Each of the two cylinders in an air slide needs a front closure that guides and seals its piston rod. Measure from the closure's inner face, outward along the rod.

1. Cylinder bore 20 mm, opening to 22 mm at 8.0.
2. A loose support ring, held by a circlip, bears on the closure at 14.5.
3. Rod 9.96 mm, sliding 40 mm at up to 500 mm/s. Its end joint floats, so side load is slight.
4. Rod seal: bought U-cup 10 x 16 x 4, fitted from outside, lips toward the piston. Static seal: O-ring 17.5 x 1.5.
5. A soft stop ring of 16 mm hits the inner face with up to 825 N.
6. Air at 0.7 MPa, proof 1.05, from -10 to 60 °C.

We need 6,000 a year.

All features are round and must share one axis, so the cover is turned from 6061-T6 bar. Spigot, flange and rod bore are cut in one chucking. Hard anodising hardens the bore that the rod slides in, but it also takes 0.03 mm from the bore's diameter. Cut at 10 mm, the bore would end at 9.97 mm and leave the 9.96 mm rod only 0.01 mm of play, which ordinary tolerances can use up, so the rod might bind. The bore is therefore cut at 10.03 mm, so that it ends at 10.00 mm and leaves 0.04 mm.

Only the 19.92 mm spigot centres the cover. The flange, at 21.85 mm, stays loose in the 22 mm mouth, because two fits on one part would fight. The flange starts at 8.2, so it stands 0.2 mm off the bore's step and the stop load goes straight to the support ring and circlip.

The O-ring groove, 17.6 mm in diameter and 2 wide, leaves 1.2 mm for a 1.5 mm cord: 20% squeeze. The seal's pocket is 16 mm wide and 4.4 deep, which gives the 4 mm cup 0.4 mm of room. That leaves 10.1 mm of rod bore, about one rod diameter, enough for a rod that carries only thrust.

CAD program (FreeCAD, mm):

```python
"""Rod cover."""

import FreeCAD as App
import Part
from FreeCAD import Vector

LEAD = 0.3  # chamfer at mouths and ends
COAT = 0.03  # what hard anodising takes from a hole; the rod bore is cut that much over
ROD_D = 10
O_GROOVE_D = 17.6
O_GROOVE_W = 2
COVER_SPIGOT_D, COVER_FLANGE_D = 19.92, 21.85  # the spigot alone centres the cover
COVER_SPIGOT_L, COVER_FLANGE_L, COVER_GROOVE_Z = 8.2, 6.3, 3
COVER_L = COVER_SPIGOT_L + COVER_FLANGE_L
CUP_D = 16
CUP_ROOM = 4.4

rod_r = (ROD_D + COAT) / 2
cup_r = CUP_D / 2
spigot_r = COVER_SPIGOT_D / 2
flange_r = COVER_FLANGE_D / 2
groove_r = O_GROOVE_D / 2

# Half section as (radius, z)
section = [
    # rod bore and cup, from the bottom up
    (rod_r + LEAD, 0),
    (rod_r, LEAD),
    (rod_r, COVER_L - CUP_ROOM),
    (cup_r, COVER_L - CUP_ROOM),
    (cup_r, COVER_L - LEAD),
    (cup_r + LEAD, COVER_L),
    # flange, from the top down
    (flange_r - LEAD, COVER_L),
    (flange_r, COVER_L - LEAD),
    (flange_r, COVER_SPIGOT_L),
    # spigot with its ring groove
    (spigot_r, COVER_SPIGOT_L),
    (spigot_r, COVER_GROOVE_Z + O_GROOVE_W),
    (groove_r, COVER_GROOVE_Z + O_GROOVE_W),
    (groove_r, COVER_GROOVE_Z),
    (spigot_r, COVER_GROOVE_Z),
    (spigot_r, LEAD),
    (spigot_r - LEAD, 0),
]
points = [Vector(r, 0, z) for r, z in section]
profile = Part.Face(Part.makePolygon(points + points[:1]))
cover = profile.revolve(Vector(0, 0, 0), Vector(0, 0, 1), 360)

result = cover
Part.show(result)
```
